This lid closes the hatch of a rescue buoy and carries its controls. Heights are from the floor of the O-ring groove. The hatch ring's face is 2.3 mm up and 133 mm across, in a 140 mm well, with six M4 threads on a 59.5 mm radius at 30, 90 degrees and so on. The lid squeezes a 102 x 3 mm O-ring, and centres in a box mouth of 87.5 mm bore. It holds a 19 mm switch with flats 17 mm apart and a 25 mm head, a 16 mm charging socket with a 22 mm hexagonal flange, and a 12 mm vent. Nuts behind are 25, 22 and 18 mm across flats. The knob stands 11 mm above the panel, and nothing may rise above 28 mm, where a casualty may lie with up to 320 N. Plugging and unscrewing must not turn the fittings. Sun and sea water; 600 a year.

Sun rules out plain ABS, so I mould the lid in ASA with 3 mm walls and a 4 mm panel.

The flange lies flat on the ring and squeezes the O-ring from 3 to 2.3 mm, 23 per cent. All screws are outside the seal. Their 6 mm holes take metal sleeves, so the plastic does not creep under the heads. A lip reaches 4 mm into the box with 0.3 mm of play a side.

The panel is raised to 13 mm, which gives the nuts room behind it and puts the knob's top at 24 mm. Under 320 N spread over it, a simply supported 3 mm plate sees about 14 MPa. But the knob stands highest, so a knee lands on it first: all 320 N on the switch's 25 mm head gives such a plate about 45 MPa, near the yield of ASA. The panel is therefore 4 mm thick, with the extra on its underside, which brings this down to about 25 MPa. The holes raise this locally, so it needs a load test, with the load on the knob. Six ribs tie the panel to an 11 mm high rim.

The switch sits in a double-D hole, 17.2 mm across its flats. A hexagonal wall, 3 mm high, holds the socket's flange. The three fittings stand about 35 mm apart, so their nuts clear each other.

The model, in CadQuery:

```python
"""Service cover. A flange with a rim and ribs round a raised panel; a lip centres it in the box."""

import math
import cadquery as cq

HATCH_D = 133
HATCH_BORE = 92
HATCH_SCREW_R = 59.5
HATCH_SCREW_COUNT = 6
SEAL_T = 2.3
LIMITER_D = 6
BOX_WALL = 2
BOX_PLAY = 0.3
BOX_DRAFT = 1.5
COVER_T, COVER_TOP, COVER_RIM, COVER_RIM_T, COVER_LIP, COVER_RIB_T = 3, 13, 11, 2.4, 4, 1.8
PANEL_T = 4  # thicker than the walls, since a knee may land on the switch's knob
SWITCH_AT = (0, -18)
SWITCH_D = 19
SWITCH_FLATS = 17
SOCKET_AT = (-18, 12)
SOCKET_D = 16
SOCKET_FLANGE = 22
NEST_H, NEST_WALL = 3, 1.8  # a hexagonal wall on the cover holds the socket's flange against the torque of cap and plug
VENT_AT, VENT_D = (18, 12), 12
PANEL_PLAY, FLAT_PLAY = 0.3, 0.2


def tan(angle):
    return math.tan(math.radians(angle))


def polar(radius, angle):
    return radius * math.cos(math.radians(angle)), radius * math.sin(math.radians(angle))


HATCH_SCREWS = [polar(HATCH_SCREW_R, (k + 0.5) * 360 / HATCH_SCREW_COUNT) for k in range(HATCH_SCREW_COUNT)]


def box_r(z):
    return HATCH_BORE / 2 - BOX_PLAY + z * tan(BOX_DRAFT)


def hexagon(flats, height):
    corners = flats / math.cos(math.radians(30))
    return cq.Workplane("XY", origin=(*SOCKET_AT, COVER_TOP)).polygon(6, corners).extrude(height)


r, lip, face = HATCH_D / 2, box_r(SEAL_T) - BOX_WALL - PANEL_PLAY, SEAL_T + COVER_T
inner, lean = lip - COVER_T, 0.3
rib = (
    cq.Workplane("XY", origin=((lip + r) / 2 - 1, 0, face - 1))
    .rect(r - lip, COVER_RIB_T)
    .workplane(offset=COVER_RIM - face)
    .rect(r - lip, COVER_RIB_T - lean)
    .loft(ruled=True)
)
profile = (
    cq.Sketch()
    .polygon([
        (0, COVER_TOP - PANEL_T), (inner - lean, COVER_TOP - PANEL_T), (inner, SEAL_T - COVER_LIP), (lip - lean, SEAL_T - COVER_LIP), (lip, SEAL_T), (r, SEAL_T),
        (r - lean, COVER_RIM), (r - COVER_RIM_T, COVER_RIM), (r - COVER_RIM_T - lean, face), (lip, face), (lip - lean, COVER_TOP), (0, COVER_TOP),
        (0, COVER_TOP - PANEL_T),
    ])
    .vertices(cq.selectors.NearestToPointSelector((inner - lean, COVER_TOP - PANEL_T, 0)))
    .fillet(1)
    .reset()
    .vertices(cq.selectors.NearestToPointSelector((lip - lean, COVER_TOP, 0)))
    .fillet(1 + COVER_T)
    .reset()
)
cover = cq.Workplane("XZ").placeSketch(profile).revolve(360, (0, 0, 0), (0, 1, 0))
for k in range(HATCH_SCREW_COUNT):
    cover = cover.union(rib.rotate((0, 0, 0), (0, 0, 1), k * 360 / HATCH_SCREW_COUNT))
cover = cover.copyWorkplane(cq.Workplane("XY")).pushPoints(HATCH_SCREWS).circle(LIMITER_D / 2).cutThruAll()

nest = (
    hexagon(SOCKET_FLANGE + PANEL_PLAY + 2 * NEST_WALL, NEST_H)
    .edges("|Z")
    .fillet(NEST_WALL)
    .cut(hexagon(SOCKET_FLANGE + PANEL_PLAY, NEST_H))
)
cover = cover.union(nest)

switch = (
    cq.Workplane("XY")
    .center(*SWITCH_AT)
    .circle((SWITCH_D + PANEL_PLAY) / 2)
    .extrude(COVER_TOP)
    .intersect(cq.Workplane("XY").center(*SWITCH_AT).rect(SWITCH_FLATS + FLAT_PLAY, 2 * SWITCH_D).extrude(COVER_TOP))
)
cover = cover.cut(switch)
for at, d in ((SOCKET_AT, SOCKET_D), (VENT_AT, VENT_D)):
    cover = cover.copyWorkplane(cq.Workplane("XY")).pushPoints([at]).circle((d + PANEL_PLAY) / 2).cutThruAll()

result = cover
```
